- Bears the entry end of a paint roller's sleeve on its rod, and keeps the sleeve on.
- All depths are from the sleeve's outer end face, inward.
- Rod: steel, 8 mm, down to 7.94 mm; straight from 0.5 to 163 mm. Its tip has a 1.5 mm chamfer and arrives up to 2.6 mm off centre.
- Sleeve's hub, in PP: a bore of 13.2 mm at 16 mm depth, narrowing to 12.8 mm at 36 mm. Then a lip of 11.3 mm bore on four spring fingers, up to the hub's end at 38 mm.
- The bush goes into the hub from the inner end. The hub must turn freely, with 0.2 to 0.4 mm of clearance and 0.5 to 2 mm of end play.
- Free room beyond the hub: 50 mm across, to 130 mm depth.
- The sleeve must pull off the rod by hand with 20 to 60 N.
- Load: 60 N radial. Paint and water get in.
- 300,000 a year.

A plain rod offers nothing to latch on, so friction has to hold the sleeve. A grip that turned on the rod would drag and wear; this bush grips the rod and stands still while the hub turns on it. Acetal suits both tasks: it springs well and slides well against PP.

The journal follows the hub's taper with about 0.3 mm of clearance. The hub's lip snaps into a groove 2.6 mm long, which leaves 0.6 mm of end play.

Behind the collar the tube has a single slit, 58 mm long. Its bore narrows over 40 mm from 8.2 to 7.6 mm, so the rod opens it slowly and doesn't force the slit's round root. The last 18 mm are the jaw, with a 1.2 mm wall. I estimate a pull-off force near 46 N, to be tested; acetal relaxes, so it will fall with time.

An 11 mm mouth catches the off-centre tip. The mould parts lengthwise, with a core pin from each end.

The model, in CadQuery:

```python
"""Clamp bush. It grips the rod and stands still; the sleeve's hub turns on its journal."""

import cadquery as cq

ROD_D = 8  # the standard axle of 8 mm push-on sleeves
DRAFT = 1
ROOT_R = 0.5
HUB_L = 38
LIP_L = 2
SLIT = 1.5
LEAN = 0.2  # draft over the height of a wall
BUSH_FROM, JOURNAL_D, BUSH_D, STOP_D, STOP_T = 17, 12.5, 11, 15.5, 1.5
TAPER_L, JAW_L, JAW_D = 40, 18, 10  # the slit tube narrows slowly to a thin, springy jaw, which spares the slit's root
JAW_BITE, SLIP = 0.4, 0.2  # the jaw's bore is smaller than the rod, and slides on it at about 45 N; the journal's is larger
END_PLAY = 0.6
LIP_Z = HUB_L - LIP_L
SLIT_FROM = HUB_L + 3 * STOP_T
JAW_TO = SLIT_FROM + TAPER_L + JAW_L


def bush_outside(journal_d, stop_play):
    """(r, z) along the outside, from nose to stop. The nose enters the hub's fingers and the journal follows the hub's draft; the hub's lip drops in, with play, between journal and stop."""
    front, back = LIP_Z - END_PLAY / 2, HUB_L + stop_play
    return [(JOURNAL_D / 2, BUSH_FROM), (journal_d / 2 + LEAN, BUSH_FROM + 0.5), (journal_d / 2, front), (BUSH_D / 2, front),
            (BUSH_D / 2, back), (STOP_D / 2, back), (STOP_D / 2, back + STOP_T)]


def clamp_bore():
    """(r, z) through the clamp bush: mouth, journal, taper, jaw."""
    jaw_r, bore_r = (ROD_D - JAW_BITE) / 2, (ROD_D + SLIP) / 2
    return [(BUSH_D / 2, BUSH_FROM), (bore_r, BUSH_FROM + 3), (bore_r, SLIT_FROM), (jaw_r, SLIT_FROM + TAPER_L), (jaw_r, JAW_TO)]


outside = bush_outside(JOURNAL_D, END_PLAY / 2)
stop_back = outside[-1][1]
tube = [(BUSH_D / 2, stop_back), (BUSH_D / 2, SLIT_FROM), (JAW_D / 2, SLIT_FROM + TAPER_L), (JAW_D / 2, JAW_TO)]

bush = (
    cq.Workplane("XZ")
    .polyline(outside + tube + clamp_bore()[::-1])
    .close()
    .revolve(360, (0, 0, 0), (0, 1, 0))
)

# the root of the tube, behind the stop
bush = (
    bush.edges("%CIRCLE")
    .filter(lambda e: abs(e.radius() - BUSH_D / 2) < 1e-4 and abs(e.Center().z - stop_back) < 1e-4)
    .fillet(ROOT_R)
)

# one slit with a round end
slit = (
    cq.Workplane("ZX")
    .center(JAW_TO, 0)
    .slot2D(2 * (JAW_TO - SLIT_FROM), SLIT)
    .extrude(BUSH_D, taper=-DRAFT)
)

result = bush.cut(slit)
```
